The open end of an electric cylinder needs a cap that guides the push rod and keeps dirt out. The barrel is 80 mm inside and 90 outside. Six M8 tie rods on a 106 mm circle pull the cap against it, under domed nuts 13 mm across flats. The Ø50 rod slides in a 50 x 55 x 20 bush behind a 50 x 58 x 5 wiper. A rubber ring, 68 x 78 and 10 mm thick, must sit inside as the end stop and may pass on 9 kN. Side load from the rod is estimated at 150 N. Every millimetre outside the barrel lengthens the leg. The hall is dry; 240 caps a year.

Bush and wiper need 27 mm of length between them, but I want little of it outside. So only a 12 mm flange stands on the barrel, and the rest reaches inside: a 10 mm spigot of 79.95 mm and a further 5 mm nose.

The nose, Ø66, also centres the rubber ring, which is bonded to the spigot's end. Spigot and bush seat are turned in one chucking, so the rod runs true to the barrel; the wiper's seat follows in the second. A 2 mm land divides the bush seat from the wiper. The bush seat is 55 H7, 55.00 to 55.03 mm: a wrapped bush is made oversize and gets its press fit from such a seat. In a seat of 54.97 mm its bore would close by at least 0.03 mm more than it should, and the rod could bind. At 124 mm the flange just holds the nuts, whose corners reach 60.5 mm from the axis. 6061 is ample: an end stop's 9 kN bends the flange over only 13 mm. Anodising protects the outside.

The model, in build123d:

```python
"""Front cap."""

import math
from build123d import *

BARREL_BORE = 80
CAP_D, CAP_T, CAP_SPIGOT, CAP_NOSE = 124, 12, 10, 15
TIE_R = 53
TIE_TURN = 30
ROD_D = 50
SPIGOT_PLAY = 0.05
BOSS_D = 66
BUSH_OD, BUSH_L, WIPER_OD, WIPER_T = 55, 20, 58, 5  # ISO 3547 wrapped bush, made oversize for a 55 H7 seat
CLEARANCE = {3: 3.2, 4: 4.5, 5: 5.5, 6: 6.6, 8: 9}
DOWN = (Align.CENTER, Align.CENTER, Align.MAX)
HERE = Location()


def sin(angle):
    return math.sin(math.radians(angle))


def cos(angle):
    return math.cos(math.radians(angle))


def polar(azimuth, r, side=0):
    return r * cos(azimuth) - side * sin(azimuth), r * sin(azimuth) + side * cos(azimuth)


def ring(r, count, first=0):
    return [polar(first + 360 * k / count, r) for k in range(count)]


def at(points, z=0, turn=HERE, on=HERE):
    return [on * Pos(x, y, z) * turn for x, y in points]


def contour(start, *steps, bore=False):
    """A turned line as (radius, z). Each step is (diameter, z of its end[, chamfer]); every outer corner is chamfered."""
    way, line = -1 if bore else 1, []
    for k, (d, end, *edge) in enumerate(steps):
        for z, along, other in ((start, 1, k - 1), (end, -1, k + 1)):
            drop = way * (d - steps[other][0]) / 2 if 0 <= other < len(steps) else d
            c = min(edge[0] if edge else 0.5, drop)
            for corner in [(d / 2 - way * c, z), (d / 2, z + along * c)][::along] if c > 0 else [(d / 2, z)]:
                if not line or math.dist(corner, line[-1]) > 1e-6:
                    line.append(corner)
        start = end
    return line


def half_section(outside, inside=None):
    with BuildSketch(Plane.XZ) as half:
        Polygon(*outside, *(inside or [(0, outside[0][1]), (0, outside[-1][1])])[::-1], align=None)
    return half.sketch


def drilled(d, depth):
    Cylinder(d / 2, depth, align=DOWN, mode=Mode.SUBTRACT)


TIE_RODS = ring(TIE_R, 6, TIE_TURN)
CAP_LINES = (contour(-CAP_NOSE, (BOSS_D, -CAP_SPIGOT), (BARREL_BORE - SPIGOT_PLAY, 0, 0.8), (CAP_D, CAP_T, 1)),
             contour(-CAP_NOSE, (BUSH_OD, BUSH_L - CAP_NOSE), (ROD_D + 1, CAP_T - WIPER_T), (WIPER_OD, CAP_T), bore=True))

with BuildPart() as cap:
    revolve(half_section(*CAP_LINES), Axis.Z)
    with Locations(*at(TIE_RODS, CAP_T)):
        drilled(CLEARANCE[8], CAP_T)

result = cap.part
```
